One loop on each side carries a 105 kg drone on the ground. A disc between the loops throws granules out sideways.

Datum: the floor under the aircraft's centre; x fore-and-aft, y outboard, z up.

- Two sockets, bored 25.6 mm, take its ends. Their seats are at x = ±292, y = 177, z = 506. Their axes fall 400 mm for every 75 mm away from the middle in x and 60 mm outboard.
- An M5 bolt crosses each end 25 mm from the seat, square to the splay.
- A brace clamp grips each leg at z = 293 and needs about 55 mm of straight.
- Rubber feet, 24 mm long and 34 mm across, wrap it at x = ±249, y = 268.
- Granules leave the 214 mm disc between z = 45 and 57.
- Landing: 2 g, or 515 N a foot.
- 600 a year, outdoors.

One tube from socket to socket makes both legs and the skid without a weld. The sockets set 25.4 mm outside diameter, and I choose a 1.6 mm wall.

The worst lever is at the knee, at most 119 mm from the foot: 515 × 119 / 670 mm³ = 91 MPa. 6061-T6 yields at about 275 MPa. It bends badly in that temper, so the tube is bent soft, then solution treated, quenched and aged to T6, drilled and powder coated. The 40 mm at each end that goes into a socket is masked: a coat of 0.08 mm a side would take 0.16 of the 0.2 mm play there, and the tube's tolerance could take the rest.

Every bend has a 57 mm radius, so one former does them all. The skid lies 17 mm up at its centre, which puts the feet on the floor, and stays straight where they clamp.

Between the feet the tube rises to 97 mm. Its underside is then 84 mm up, 27 mm above the highest granules leaving the disc.

CAD program (CadQuery, mm):

```python
"""Landing loop: the left one, drawn in its place from the brief's datum, but with outboard toward -y."""

import math
import cadquery as cq

ARM_Z = 557  # middle of the frame and axis of the open arms
CORNERS = {"front left": (-1, -1), "rear left": (1, -1), "rear right": (1, 1), "front right": (-1, 1)}
CLEAR = {3: 3.4, 4: 4.5, 5: 5.5, 6: 6.6, 8: 9.0}  # ISO 273 medium
BLOCK_HALF = 30
LEG_D = 25.4
LEG_WALL = 1.6
LEG_BEND = 57
FOOT_D = 34
LEG_TOP, LEG_KNEE, SKID_Y, SKID_X, HUMP = (288, 174), (363, 234, 127), 268, (327, 196), (102, 252, 97)
SOCKET_HEAD = 22
SOCKET_BOLT = 47
Z = cq.Vector(0, 0, 1)


def leg_points(sx, sy):
    """Half a landing loop: middle of the socket's top, knee, heel, toe, hump."""
    points = [(*LEG_TOP, ARM_Z - BLOCK_HALF), LEG_KNEE, *[(x, SKID_Y, FOOT_D / 2) for x in SKID_X], HUMP]
    return [cq.Vector(sx * x, sy * y, z) for x, y, z in points]


def leg_way(sx, sy):
    top, knee = leg_points(sx, sy)[:2]
    return (knee - top).normalized()


def loop_points():
    """The left loop's corners, from its front socket to its rear one."""
    front, rear = leg_points(-1, -1), leg_points(1, -1)
    front[0], rear[0] = front[0] + leg_way(-1, -1) * SOCKET_HEAD, rear[0] + leg_way(1, -1) * SOCKET_HEAD
    return front + rear[::-1]


def socket_bolt(corner):
    """The middle of the bolt through socket and leg, and its direction."""
    down = leg_way(*CORNERS[corner])
    return leg_points(*CORNERS[corner])[0] + down * SOCKET_BOLT, Z.cross(down).normalized()


points = loop_points()
runs = [(b - a).normalized() for a, b in zip(points, points[1:])]

edges = []
start = points[0]
for corner, before, after in zip(points[1:], runs, runs[1:]):
    back = LEG_BEND * math.tan(before.getAngle(after) / 2)
    bend_start, bend_end = corner - before * back, corner + after * back
    edges.append(cq.Edge.makeLine(start, bend_start))
    edges.append(cq.Edge.makeTangentArc(bend_start, before, bend_end))
    start = bend_end
edges.append(cq.Edge.makeLine(start, points[-1]))
path = cq.Wire.assembleEdges(edges)

loop = (
    cq.Workplane(cq.Plane(origin=points[0], normal=runs[0]))
    .circle(LEG_D / 2)
    .circle(LEG_D / 2 - LEG_WALL)
    .sweep(path)
)
for corner in ("front left", "rear left"):
    middle, across = socket_bolt(corner)
    bolt = cq.Workplane(cq.Plane(origin=middle, normal=across)).circle(CLEAR[5] / 2).extrude(LEG_D, both=True)
    loop = loop.cut(bolt)

result = loop
```
